- Joins the two side plates of a levelling link in a robot arm, so that they swing as one.
- Datum: the link's pivots at (0, 0) and (140, 0); y points away from the arm.
- Side plates: 3 mm thick, inner faces 34 mm apart. Each has M3 countersunk holes at (35, 12.5) and (108, 12.5), and pressed 3 mm dowels at (45, 12.5) and (98, 12.5). The dowels' distance scatters by ±0.11 mm.
- A flat rod, 3 mm thick, swings in the middle between the plates. Its shank rises to y = 15, and its rounded end to y = 17.5 at x = 26.
- Load: the link pulls or pushes with about 23 N; uneven friction at the pivots tries to rack the plates.
- Open to splashes, and in plain view.
- Yearly need: 600.

Two plates on separate pivots would rack, so a U of 1.5 mm 5052 ties them together along 93 mm. Laser cutting and bending suit it; 23 N asks little of the sheet.

It opens toward the arm. Its back lies at y = 21.5, so the rod's shank, rising to 15, keeps 5 mm from the inside, and its end 2.5 mm. The 14 mm flanges reach down past the screw line and hold four clinch nuts.

Bending scatters too much to set pivots by, so holes for nuts and dowels are drilled through both flanges in line after the bends. One dowel enters a reamed 3 mm hole. The other enters a slot 3.02 mm wide with 0.5 mm of travel, which swallows the ±0.11 mm scatter and still fixes the angle.

The web runs on at the elbow end into a lip 25 mm wide, turned 38° toward the arm, and has three 4 mm holes. The piece is anodised.

The model, in FreeCAD:

```python
"""Rear channel. x is the brief's; z runs from the outside of the back toward the arm, so z = 21.5 - the brief's y; y runs across, from the middle between the plates."""

import math
import FreeCAD as App
import Part
from FreeCAD import Vector


def polar(radius, angle, about=(0, 0)):
    return about[0] + radius * math.cos(math.radians(angle)), about[1] + radius * math.sin(math.radians(angle))


PLATE, SHEET = 3, 1.5  # the sheet is bent at an inner radius of one thickness; the plates stay flat
CLINCH_M3 = 4.2
DOWEL = 3
DOWEL_SLOT = 3.02
DOWEL_TRAVEL = 0.5  # of a dowel in its slot, which takes up the scatter of its distance from a round fit
GAP = 0.5
UPPER_Z = 13.5
LEVEL_Z = UPPER_Z + PLATE + GAP
REAR_DOWELS = [(45, 12.5), (98, 12.5)]
REAR_BACK = 21.5
REAR_SCREWS = [(35, 12.5), (108, 12.5)]
REAR_WEB = (26, 119)
REAR_FLANGE = 14
REAR_LIP_X = 124
REAR_LIP = 7
REAR_LIP_ANGLE = 38
REAR_LIP_W = 25
REAR_SPOTS, SPOT_D = (82, 94, 106), 4


def channel_section(ends, width, height, t):
    """A U of sheet across X, open upward."""
    length = ends[1] - ends[0]
    section = Part.makeBox(length, width, height, Vector(ends[0], -width / 2, 0))
    section = section.cut(Part.makeBox(length, width - 2 * t, height, Vector(ends[0], t - width / 2, t)))
    for z, radius in ((t, t), (0, 2 * t)):
        bends = [e for e in section.Edges if abs(e.Length - length) < 1e-4 and abs(e.CenterOfMass.z - z) < 1e-4]
        section = section.makeFillet(radius, bends)
    return section


def from_back(back, places):
    return [(x, back - y) for x, y in places]


REAR_CHANNEL = (REAR_WEB, 2 * LEVEL_Z, REAR_FLANGE, from_back(REAR_BACK, REAR_SCREWS), from_back(REAR_BACK, REAR_DOWELS))


def channel(ends, width, height, nuts, dowels):
    holes = []
    for places, d in ((nuts, CLINCH_M3), (dowels[:1], DOWEL)):
        for x, z in places:
            holes.append(Part.makeCylinder(d / 2, 2 * width, Vector(x, -width, z), Vector(0, 1, 0)))
    r = DOWEL_SLOT / 2
    for x, z in dowels[1:]:
        x0, x1 = x - DOWEL_TRAVEL / 2, x + DOWEL_TRAVEL / 2
        a, b = Vector(x0, -width, z - r), Vector(x1, -width, z - r)
        c, d = Vector(x1, -width, z + r), Vector(x0, -width, z + r)
        slot = Part.Wire([
            Part.LineSegment(a, b).toShape(),
            Part.Arc(b, Vector(x1 + r, -width, z), c).toShape(),
            Part.LineSegment(c, d).toShape(),
            Part.Arc(d, Vector(x0 - r, -width, z), a).toShape(),
        ])
        holes.append(Part.Face(slot).extrude(Vector(0, 2 * width, 0)))
    return channel_section(ends, width, height, SHEET).cut(holes)


centre, out = (REAR_LIP_X, 2 * SHEET), REAR_LIP_ANGLE - 90
outer, inner = [
    [Vector(x, -REAR_LIP_W / 2, z) for x, z in (
        (REAR_WEB[1], centre[1] - r),
        polar(r, -90, centre),
        polar(r, (out - 90) / 2, centre),
        polar(r, out, centre),
        polar(REAR_LIP, REAR_LIP_ANGLE, polar(r, out, centre)),
    )]
    for r in (2 * SHEET, SHEET)
]
lip = Part.Wire([
    Part.LineSegment(outer[0], outer[1]).toShape(),
    Part.Arc(outer[1], outer[2], outer[3]).toShape(),
    Part.LineSegment(outer[3], outer[4]).toShape(),
    Part.LineSegment(outer[4], inner[4]).toShape(),
    Part.LineSegment(inner[4], inner[3]).toShape(),
    Part.Arc(inner[3], inner[2], inner[1]).toShape(),
    Part.LineSegment(inner[1], inner[0]).toShape(),
    Part.LineSegment(inner[0], outer[0]).toShape(),
])

web = channel(*REAR_CHANNEL)
web = web.fuse(Part.Face(lip).extrude(Vector(0, REAR_LIP_W, 0))).removeSplitter()
web = web.cut([Part.makeCylinder(SPOT_D / 2, 3 * SHEET, Vector(x, 0, -SHEET)) for x in REAR_SPOTS])

result = web
Part.show(result)
```
